A robot's round torso hangs from a lid on a central mast, and its lower edge has to be kept from moving sideways. The mast is an aluminium tube 60 mm across. Four M5 threads look down from a ring in the torso, 196 mm from the mast's axis and 90 degrees apart. From radius 209 mm outward, a light strip's edge stands 6 mm below the ring's underside. Someone leaning low on the torso pushes with up to 100 N from any direction, while the weight stays on the lid. It is dry inside. One goes into each of 120 robots a year.

The load lies in one plane, so a flat cross is enough: 3 mm 5052-H32, laser-cut and welded to the mast. Its 60.3 mm hole slips over the tube, and an 84 mm hub gives the weld some width.

Four arms, each 20 mm wide, reach to the screws and end round at 206 mm, inside the light strip. They work mainly in tension and compression, so buckling sets the thickness. If one arm took all 100 N over its free 154 mm, with its tip unsupported, it would buckle at π² × 70,000 × 45 / (4 × 154²) = 328 N. At 2 mm the same sum gives 97 N, less than the push.

The screw holes are 6.6 mm for M5. That leaves 0.8 mm each way for what welding pulls out of place, and the clamped joint holds by friction.

CAD program (OpenSCAD, mm):

```openscad
// Torso spider. Welded on the mast; it holds the torso's lower edge against a push or a lean, so that the lid bears weight only.

$fn = 96;

CLEAR_M6 = 6.6;
SPIDER_R = 196;
SPIDER_T = 3;
MAST_D = 60;

module slot_center_to_center(length, width) {
    hull()
        for (x = [-length / 2, length / 2])
            translate([x, 0])
                circle(d = width);
}

module circle_of(d, count, start = 0) {
    for (k = [0 : count - 1])
        rotate(start + 360 * k / count)
            translate([d / 2, 0])
                children();
}

linear_extrude(height = SPIDER_T)
    difference() {
        union() {
            circle(r = MAST_D / 2 + 12);
            for (angle = [45, -45])
                rotate(angle)
                    slot_center_to_center(2 * SPIDER_R, 20);
        }
        circle(d = MAST_D + 0.3);
        circle_of(2 * SPIDER_R, 4, 45)
            circle(d = CLEAR_M6);
    }
```
